Behind a robot's wrist reducer an Ø8 mm shaft has to be carried, sealed and kept true to the reducer. The reducer's back has a Ø38 bore, a Ø73 flange with six M4 on Ø65, and an O-ring of Ø48.5 that needs a flat face. On the shaft go two 8 × 16 × 5 bearings with a 1.9 mm collar between them, a circlip for a 16 mm bore with a 0.5 mm shim, and an 8 × 18 × 4 lip seal on the reducer's side. The pulley is a cup, Ø21.5 inside, with its mouth 8.5 mm and its floor 18.5 mm from the reducer's back; the belt pulls with 60 N at 14 mm. The shaft's thrust points inward while the motor drives, and outward while it brakes. We build 400 a year.

The belt should pull over a bearing, not beyond it, so the housing reaches into the pulley. A boss of Ø20.5 mm, which ends 17.5 mm from the reducer's back, clears the cup by 0.5 mm round and 1 mm at its floor. The outer bearing's middle is then 13.8 mm out, practically under the belt.

Everything that must run true opens toward the reducer: the Ø37.99 pilot, the Ø16 bearing bore and the Ø18 seal seat. One chucking turns them all. A solid shoulder at the boss's end takes the outward thrust; from the other side the circlip holds the bearings against the inward one. Its groove lies within the 4 mm flange, where the wall is thickest.

The flange, Ø72, covers the O-ring. 6061 bar is light and easily turned, and the 2.25 mm wall round the bearings is ample for 60 N. The six holes are drilled in a jig.

The model, in build123d:

```python
"""J5 input cover."""

import math
from functools import cache
from typing import NamedTuple
from build123d import *

LEAD_IN = 0.5
CLOSE = 0.01
CLEAR = {3: 3.4, 4: 4.5, 5: 5.5, 6: 6.6, 8: 9}


def polar(r, angle, centre=(0, 0)):
    return centre[0] + r * math.cos(math.radians(angle)), centre[1] + r * math.sin(math.radians(angle))


def bolt_circle(d, count, start=0, centre=(0, 0)):
    return [polar(d / 2, start + 360 * k / count, centre) for k in range(count)]


def bearing_of(a, b):
    return math.degrees(math.atan2(b[1] - a[1], b[0] - a[0]))


def toward(a, b, distance):
    return polar(distance, bearing_of(a, b), a)


class Reducer(NamedTuple):
    """A strain wave unit with its crossed roller bearing. Origin on the flange's seat, output toward +z."""
    kind: str
    size: int
    ratio: int
    rated: float
    outer: float
    flange: float
    body: float
    screw: int
    holes: list
    output: float
    face: float  # of the output, above the seat
    out_screw: int
    out_holes: list
    out_depth: float
    pilot: float  # on the input side
    grams: tuple  # housing, output, wave generator
    bore: float = 0  # hollow units: for the cables
    shaft: float = 0  # hollow units: where the input shaft stands out of the output
    depth: float = 0  # hollow units: the body and the input shaft, below the seat
    input_end: float = 0
    in_holes: list = ()

    @property
    def back(self):
        return {"cup": -self.flange, "flat": 0, "hollow": -self.depth}[self.kind]


J5_GEAR = Reducer("cup", 14, 50, 5.4, 73, 7, 56, 4, bolt_circle(65, 6, 30), 31, 27, 4, bolt_circle(23, 6), 8, 38, (380, 105, 35))
INPUT_COLLAR = (10, 9.4, 11.3)
BEARING_D = 16
BEARING_WIDTH = 5
SHIM = (13, 16, 0.5)
BEARING_Z = (INPUT_COLLAR[1] - BEARING_WIDTH, INPUT_COLLAR[2])
BEARING_END = BEARING_Z[1] + BEARING_WIDTH
INPUT_SPIGOT, INPUT_FLANGE, INPUT_BOSS, INPUT_LIP, INPUT_SEAL = -2.5, 4, (20.5, 17.5), 13.5, (18, 4)
CIRCLIP_GROOVE = (16.8, BEARING_Z[0] - SHIM[2] - 1.1, 1.1)  # DIN 472, 16


class Cut(NamedTuple):
    """A machined feature, cut from one side. Spots are (y, z), (x, z) or (x, y); mouth and floor lie along the side's axis.
    kind: drill, blind (with the drill's cone), tap, ream, counterbore, countersink; sink (milled round), seat (bored, with a lead-in), paired seat (bored from the other side,
    in line with the seat there), collar (milled round a spigot of diameter d, out to `was`);
    face and pocket (between two corners, d is twice the corner radius); slot and keyway (between two points). was: the cast or earlier hole."""
    name: str
    kind: str
    side: str
    spots: list
    d: float
    mouth: float
    floor: float
    was: float = 0


def across(y):
    """The plane at y, in which a side view (x, z) is drawn."""
    return Plane.XZ.offset(-y)


def along(x):
    """The plane at x, in which an end view (y, z) is drawn."""
    return Plane.YZ.offset(x)


def level(z):
    return Plane.XY.offset(z)


def outline(start, *steps):
    """A closed outline. A step is a corner, a pair [on the way, end] for an arc, or a longer list for a spline."""
    edges, here = [], start
    for step in (*steps, start):
        if not isinstance(step, list):
            if math.dist(here, step) > 1e-6:
                edges.append(Edge.make_line(here, step))
            here = step
            continue
        edges.append(Edge.make_three_point_arc(here, *step) if len(step) == 2 else Edge.make_spline([Vector(p) for p in (here, *step)]))
        here = step[-1]
    return Face(Wire(edges))


def rounded(face, radius):
    return face.fillet_2d(radius, face.vertices())


def panel(u0, u1, v0, v1, radius=0):
    face = outline((u0, v0), (u1, v0), (u1, v1), (u0, v1))
    return rounded(face, radius) if radius else face


def prism(plane, face, a, b):
    """The outline from a to b along the axis that plane() stands on."""
    return Solid.extrude(plane(a) * face, plane(b).origin - plane(a).origin)


def post(plane, centre, radius, a, b, tip=None):
    """A round boss from a to b, tapering to the radius tip."""
    start = plane(a).from_local_coords(centre)
    base = Plane(start, z_dir=plane(b).origin - plane(a).origin)
    return Solid.make_cone(radius, tip, abs(b - a), base) if tip else Solid.make_cylinder(radius, abs(b - a), base)


def slot(a, b, width):
    way, r = bearing_of(a, b), width / 2
    return outline(polar(r, way + 90, a), [polar(r, way + 180, a), polar(r, way - 90, a)], polar(r, way - 90, b), [polar(r, way, b), polar(r, way + 90, b)])


def chamfered(corners):
    """A profile's corners; a third number breaks that corner by so much."""
    points = []
    for before, corner, after in zip(corners[-1:] + corners, corners, corners[1:] + corners[:1]):
        points += [toward(corner[:2], other, corner[2]) for other in (before, after)] if len(corner) == 3 else [corner]
    return points


PLANES = {"X": along, "Y": across, "Z": level}


def cutters(cut):
    """The metal that a Cut takes away."""
    plane, out = PLANES[cut.side[1]], 1 if cut.side[0] == "+" else -1
    mouth, r = cut.mouth + out * 0.3, cut.d / 2
    if cut.kind in ("face", "pocket"):
        (u0, v0), (u1, v1) = cut.spots
        return [prism(plane, panel(u0, u1, v0, v1, r), mouth, cut.floor)]
    if cut.kind in ("slot", "keyway"):
        return [prism(plane, slot(*cut.spots, cut.d), mouth, cut.floor)]
    if cut.kind == "collar":
        return [post(plane, cut.spots[0], cut.was / 2, mouth, cut.floor) - post(plane, cut.spots[0], r, mouth, cut.floor)]
    if cut.kind == "countersink":
        return [post(plane, spot, r + 0.3, mouth, cut.floor, r - abs(cut.mouth - cut.floor)) for spot in cut.spots]
    holes = [post(plane, spot, r, mouth, cut.floor) for spot in cut.spots]
    if cut.kind == "blind":
        holes = [hole + post(plane, spot, r, cut.floor, cut.floor - out * 0.6 * (r - 1), 1) for hole, spot in zip(holes, cut.spots)]
    if "seat" in cut.kind:
        holes = [hole + post(plane, spot, r + LEAD_IN + 0.3, mouth, cut.mouth - out * (LEAD_IN + 0.5), r - 0.5) for hole, spot in zip(holes, cut.spots)]
    return holes


def lathe_piece(profile, cuts=()):
    with BuildPart() as part:
        revolve(Plane.XZ * outline(*chamfered(profile)), axis=Axis.Z)
        for cut in cuts:
            add(cutters(cut), mode=Mode.SUBTRACT)
    return part.part


def input_cover_profile(gear):
    """The pilot and every seat open toward the reducer."""
    pilot, bore, seal, (boss, top) = (gear.pilot - CLOSE) / 2, BEARING_D / 2, INPUT_SEAL[0] / 2, INPUT_BOSS
    rim, seat, shoulder = (gear.outer - 1) / 2, INPUT_SPIGOT + INPUT_SEAL[1], BEARING_END + 0.05
    return [(seal, INPUT_SPIGOT, LEAD_IN), (pilot, INPUT_SPIGOT, LEAD_IN), (pilot, 0), (rim, 0, 0.3), (rim, INPUT_FLANGE, LEAD_IN),
            (boss / 2, INPUT_FLANGE), (boss / 2, top, LEAD_IN), (INPUT_LIP / 2, top), (INPUT_LIP / 2, shoulder), (bore, shoulder), (bore, seat), (seal, seat)]


def input_cover_holes(gear):
    return [Cut("screws", "drill", "+Z", gear.holes, CLEAR[gear.screw], INPUT_FLANGE, 0)]


def input_cover(gear):
    d, z, width = CIRCLIP_GROOVE
    with BuildPart() as part:
        add(lathe_piece(input_cover_profile(gear), input_cover_holes(gear)))
        add(post(level, (0, 0), d / 2, z, z + width), mode=Mode.SUBTRACT)
    return part.part


@cache
def make_j5_input_cover():
    return input_cover(J5_GEAR)


result = make_j5_input_cover()
```
